Users should see the balance's status from across the bench, as an evenly lit strip in the front edge of its screen housing. The light comes from LEDs on a circuit board inside, which shine up toward the screen's face and not out to the front.

Datum: the middle of the window for the strip, on the outside of the housing's front wall.

- **Window:** 50.3 mm wide and 3.9 mm high, through a 2.2 mm ABS wall. The outside is bowed, with a radius of about 960 mm.
- **Board:** its upper face is 3.1 mm below the datum. The row of LEDs is 7.5 mm behind it; leave them at least 1 mm of height.
- **Display:** its edge is 13 mm behind the datum.

The strip carries no load. It is wiped with water and 70% ethanol, at 10 to 30 °C. Plan for 4,000 a year, one per balance.

The LEDs shine upward and the strip faces forward, so the bar has to turn the light through a right angle. A 45 degree face at its upper rear edge, right above the LEDs, does that. Polycarbonate reflects totally from 39 degrees on, so this face needs no mirror coating. A diffusing grade spreads the separate LEDs into one strip.

The bar is moulded, 50 x 3.6 mm in section, which leaves 0.15 mm all round in the window for bonding. It is 9.3 mm deep in the middle. It thus reaches over the LEDs and ends about 4 mm short of the display. Its underside is 1.3 mm above the board, enough for the LEDs.

The sloping face takes up 2.8 mm of the height. Below it, 0.8 mm of upright back is left, so the bar doesn't end in a sharp edge.

The front follows the bow of the housing and stands about 0.2 mm proud of it.

CAD program (FreeCAD, mm):

```python
"""Light bar. The brief's datum lies at (0, -116.6, 0); the front looks toward -Y, the screen's face toward +Z."""

import FreeCAD as App
import Part
from FreeCAD import Vector

TERM_FRONT, TERM_SIDE, TERM_BOW = 204.5, 111, 5.5
BAR_W = 50
BAR_H = 3.6
BAR_DEPTH = 9


def terminal_plan(inset=0):
    """The screen housing's outline with its bowed front, drawn in at the front and the sides."""
    x = TERM_FRONT / 2 - inset
    y_front = inset - TERM_SIDE
    a, b, c, d = Vector(-x, y_front, 0), Vector(x, y_front, 0), Vector(x, 0, 0), Vector(-x, 0, 0)
    bow = Part.Arc(a, Vector(0, y_front - TERM_BOW, 0), b).toShape()
    return Part.Face(Part.Wire([bow] + Part.makePolygon([b, c, d, a]).Edges))


back = BAR_DEPTH - TERM_SIDE - TERM_BOW
bar = Part.makeBox(BAR_W, BAR_DEPTH + 1, BAR_H, Vector(-BAR_W / 2, back - BAR_DEPTH - 1, -BAR_H / 2))
bar = bar.makeFillet(0.5, [e for e in bar.Edges if abs(e.tangentAt(e.FirstParameter).y) > 0.99])

terminal = terminal_plan(-0.3)
terminal.translate(Vector(0, 0, -BAR_H))
bar = bar.common(terminal.extrude(Vector(0, 0, 2 * BAR_H)))

# turns the light forward
x, z = -BAR_W / 2 - 1, 0.8 - BAR_H / 2
wedge = Part.Face(Part.makePolygon([
    Vector(x, back + 1, z - 1),
    Vector(x, back + 1, z + BAR_H),
    Vector(x, back - BAR_H, z + BAR_H),
    Vector(x, back + 1, z - 1),
]))
bar = bar.cut(wedge.extrude(Vector(BAR_W + 2, 0, 0)))

result = bar
Part.show(result)
```
